Background: in a model submarine a rod carries a servo's push from the dry compartment to a tiller in the flooded stern. Rudder and stern planes each have one, and both should be alike: 4,000 a year.

Datum: the tiller's pin position at neutral, on the line of the rod's aft run; x forward, mm.

- Tiller: 2 thick, its near face 2 below the aft run, with a closed slot 2.1 wide.
- Guide on the aft run at x 14 to 18, for a 2 mm rod.
- Gland: bore 2.1 with two O-rings, parallel to the aft run but offset 12 and 10 in the two cross directions. It begins at x 234.5 (rudder) or 245.5 (planes) and is 18.5 long.
- Clamp on the straight end at x 280 or 291.
- Stroke ±7.7.
- Push at full throw: 20 N lasting, 62 N with the servo stalled.

A 2 mm wire of stainless spring steel suits guide, gland and water, and needs only bending.

At the tiller a Z-bend makes the pin: the wire turns down through the slot and aft again beneath it, with bends of 2 mm radius. It is hooked in before the rod is swung forward, and can't drop out afterwards.

The two offsets add up to 15.6 mm. One 30° crank between x 110 and 137 takes both at once, well short of the gland, so the sliding length stays straight over the whole stroke. The end at x 297 serves the clamp in either place, which makes the two rods alike. A 0.2 chamfer there spares the O-rings.

The weak point is buckling. Over about 220 mm a straight wire held by the gland buckles near 62 N, and the crank lowers that. It is ample for 20 N, but at 62 N a rod with only the guide at x 14 to 18 will buckle, and steering shouldn't hang on whether it springs back. So the tail's designer is asked for a second guide for each rod, like the first, on the aft run at x 91 to 95. The aft run is long enough for it: at full stroke the crank's bend comes back only to x 99.6. The free length is then 155 mm at most, and a straight wire buckles near 62 × (220/155)² = 125 N, twice the stalled push.

The crank still bends the wire. 62 N offset by 15.6 mm is a couple of 967 N mm, of which about 0.6 bends the wire at the crank, its give under load included. With a section modulus of 0.785 mm³ that makes 0.6 × 967 / 0.785 = 740 N/mm², and spring-hard wire yields only above 1,000. So with both guides the rod bears the stalled push and springs back; stalling a servo in the first tail should confirm it.

CAD program (FreeCAD, mm):

```python
"""Pushrod. Origin: over the pin of the Z-bend, on the line of the aft run."""

import math
import FreeCAD as App
import Part
from FreeCAD import Vector

LEVER = 11  # of tillers and horns alike
TILLER_Z = 9
TILLER_T = 2
ROD_D, ROD_OFFSET = 2, 23  # in the dry tube each rod lies this far out and up
ROD_BEND_R, ROD_HOOK_L, ROD_CHAMFER = 2, 1, 0.2
ROD_RISE = TILLER_Z + TILLER_T + ROD_BEND_R  # the rod's aft run along the stock, from the shaft line
ROD_AFT_RUN, ROD_CRANK, ROD_CRANK_R, ROD_REACH = 110, 30, 10, 297


def slope(angle):
    return math.tan(math.radians(angle))


def rounded_polyline(points, radius):
    """Edges of an open polyline whose corners are rounded."""
    edges = []
    start = points[0]
    for before, corner, after in zip(points, points[1:], points[2:]):
        u = (before - corner).normalize()
        v = (after - corner).normalize()
        half = u.getAngle(v) / 2
        setback = radius / math.tan(half)
        middle = corner + (u + v).normalize() * (radius / math.sin(half) - radius)
        arc_start, arc_end = corner + u * setback, corner + v * setback
        edges.append(Part.LineSegment(start, arc_start).toShape())
        edges.append(Part.Arc(arc_start, middle, arc_end).toShape())
        start = arc_end
    edges.append(Part.LineSegment(start, points[-1]).toShape())
    return edges


ROD_Z_BEND = TILLER_T + 2 * ROD_BEND_R
ROD_STEP = (ROD_OFFSET - LEVER, ROD_OFFSET - ROD_RISE)  # how far the crank sets the rod out, along tiller and stock
ROD_SET = math.hypot(*ROD_STEP)

out = ROD_SET / slope(ROD_CRANK)
hook_end = Vector(-ROD_BEND_R - ROD_HOOK_L, 0, -ROD_Z_BEND)
halfway = Vector(ROD_AFT_RUN / 2, 0, 0)
z_bend = rounded_polyline([hook_end, Vector(0, 0, -ROD_Z_BEND), Vector(0, 0, 0), halfway], ROD_BEND_R)
crank = rounded_polyline(
    [halfway, Vector(ROD_AFT_RUN, 0, 0), Vector(ROD_AFT_RUN + out, *ROD_STEP), Vector(ROD_REACH, *ROD_STEP)],
    ROD_CRANK_R,
)
path = Part.Wire(z_bend + crank)
profile = Part.Wire(Part.makeCircle(ROD_D / 2, hook_end, Vector(1, 0, 0)))
rod = path.makePipeShell([profile], True, False)
end_edges = [e for e in rod.Edges if e.CenterOfMass.x > ROD_REACH - 0.01]
rod = rod.makeChamfer(ROD_CHAMFER, end_edges)  # it enters the gland's O-rings

result = rod
Part.show(result)
```
